Each arm of a spraying drone ends in the body, between two plates. This piece holds the arm's tube there. Datum: tube axis at the piece's outer face; x outward, y left, z up, in mm.

- Tube: 35 outside, 31 inside, end at x = −48, with a 3.2 hole in its top at x = −28. Wires leave through its bore.
- Plates: inner faces at z = ±26, with 3.4 holes at (−12.5, ±23) and (−46.5, ±23).
- The upper plate also has a 3.4 hole at (−4, 0) for an M3 canopy screw, a 9 hole at (−28, 0) and a 4.5 key hole at (−36.5, 24.2).
- Sponge cords of 5 stand upright at (−15.5, ±30.1) and must be pressed by its sides.
- Load: 150 N upward at x = 429.
- The tube must come out for repair.
- 800 a year.

150 N at 429 mm makes 64 N m. Over a 48 mm long seat that is about 2 kN near each end of the seat, so I want a metal seat in one piece: 6061-T6, milled.

The bore is 35.1 mm with a shoulder for the tube's end. A 1.5 mm slit down one side and an M4 screw in a lug make it a clamp, so the tube stays removable. An M3 screw through the top enters the tube's hole and stops it from turning or sliding.

Two frames, each 9 mm thick and 56 × 52 mm, reach both plates. They take the M3 screws in threads 8 mm deep, and the outer one presses the cords. Between them the body shrinks to a 41 mm square, which leaves 2.95 mm over the tube and saves weight. In front, an 8 mm nose with a 10 mm rib holds the canopy screw.

The part in CadQuery (millimetres):

```python
"""Arm root. Slit clamp for the inner tube: two frames that the plates screw to, and a slim waist with the pinch lug."""

import cadquery as cq

PITCH = {3: 0.5, 4: 0.7, 5: 0.8, 6: 1}
CLEAR = {3: 3.4, 4: 4.5, 5: 5.5}
LEAD_IN = 0.5
TUBE_D, TUBE_WALL, TUBE_SEAT = 35, 2, 35.1
PLATE_GAP = 52
ROOT_L, ROOT_W, ROOT_NOSE, ROOT_FRAME, ROOT_WAIST, ROOT_RIB, ROOT_STOP, ROOT_R = 51, 56, 8, 9, 41, 10, 3, 4.5
ROOT_SLIT, LUG_L, LUG_H = 1.5, 11, 18
ROOT_SCREWS = [(x, y) for x in (-ROOT_NOSE - ROOT_FRAME / 2, -ROOT_L + ROOT_FRAME / 2) for y in (-23, 23)]
ROOT_TAP, PINCH_AT, LOCATE_AT, CANOPY_SCREW_AT = 8, (-36.5, 24.2), -28, -4


def block(x, y, z):
    """A box between the limits x, y and z; a single number is a width about the axis."""
    spans = [sorted(v) if isinstance(v, tuple) else (-v / 2, v / 2) for v in (x, y, z)]
    return cq.Workplane("XY", origin=tuple(a for a, b in spans)).box(*(b - a for a, b in spans), centered=False)


def holes(d, points, z0, z1):
    return cq.Workplane("XY", origin=(0, 0, min(z0, z1))).pushPoints(points).circle(d / 2).extrude(abs(z1 - z0))


def tap_drill_depth(d, depth):
    return depth + 3 * PITCH[d]


def tapped(d, points, z, depth):
    """Blind tapped holes from the face at z; a negative depth goes down."""
    drill = holes(d - PITCH[d], points, z, z + tap_drill_depth(d, abs(depth)) * depth / abs(depth))
    return holes(d, points, z, z + depth).union(drill)


outer, inner = -ROOT_NOSE - ROOT_FRAME, -ROOT_L + ROOT_FRAME

nose = (
    cq.Workplane("YZ")
    .circle(ROOT_WAIST / 2)
    .extrude(-ROOT_NOSE)
    .union(cq.Workplane("YZ").rect(ROOT_RIB, PLATE_GAP).extrude(-ROOT_NOSE))
    .edges("|X")
    .filter(lambda e: abs(e.Center().y) < ROOT_RIB and abs(e.Center().z) < ROOT_WAIST / 2)
    .fillet(ROOT_R)
)
part = nose.union(block((-ROOT_L, -ROOT_NOSE), ROOT_W, PLATE_GAP))

for side in (1, -1):
    pocket = block((inner, outer), (side * ROOT_WAIST / 2, side * ROOT_WAIST * 3 / 2), 2 * PLATE_GAP)
    part = part.cut(pocket.edges("|Z").fillet(ROOT_R))
for side in (1, -1):
    part = part.cut(block((inner, outer), ROOT_W, (side * ROOT_WAIST / 2, side * PLATE_GAP)))

lug = (
    cq.Workplane("XY")
    .moveTo(inner, 0)
    .lineTo(outer, 0)
    .lineTo(outer, ROOT_WAIST / 2)
    .lineTo(inner + LUG_L + ROOT_R, ROOT_WAIST / 2)
    .tangentArcPoint((inner + LUG_L, ROOT_WAIST / 2 + ROOT_R), relative=False)
    .lineTo(inner + LUG_L, ROOT_W / 2)
    .lineTo(inner, ROOT_W / 2)
    .close()
    .extrude(LUG_H / 2, both=True)
)
part = part.union(lug)

stop, bore = -ROOT_L + ROOT_STOP, TUBE_D - 2 * TUBE_WALL
seat = (
    cq.Workplane("XZ")
    .polyline([
        (0, 0),
        (0, TUBE_SEAT / 2 + LEAD_IN),
        (-LEAD_IN, TUBE_SEAT / 2),
        (stop, TUBE_SEAT / 2),
        (stop, bore / 2),
        (-ROOT_L, bore / 2),
        (-ROOT_L, 0),
    ])
    .close()
    .revolve(360, (0, 0), (1, 0))
)

result = (
    part.cut(seat)
    .cut(block((-ROOT_L, 0), (0, ROOT_W), ROOT_SLIT))
    .cut(holes(CLEAR[4], [PINCH_AT], 0, LUG_H / 2))
    .cut(holes(4, [PINCH_AT], 0, -LUG_H / 2))
    .cut(holes(3, [(LOCATE_AT, 0), (CANOPY_SCREW_AT, 0)], 0, PLATE_GAP))
    .cut(tapped(3, ROOT_SCREWS, PLATE_GAP / 2, -ROOT_TAP))
    .cut(tapped(3, ROOT_SCREWS, -PLATE_GAP / 2, ROOT_TAP))
)
```
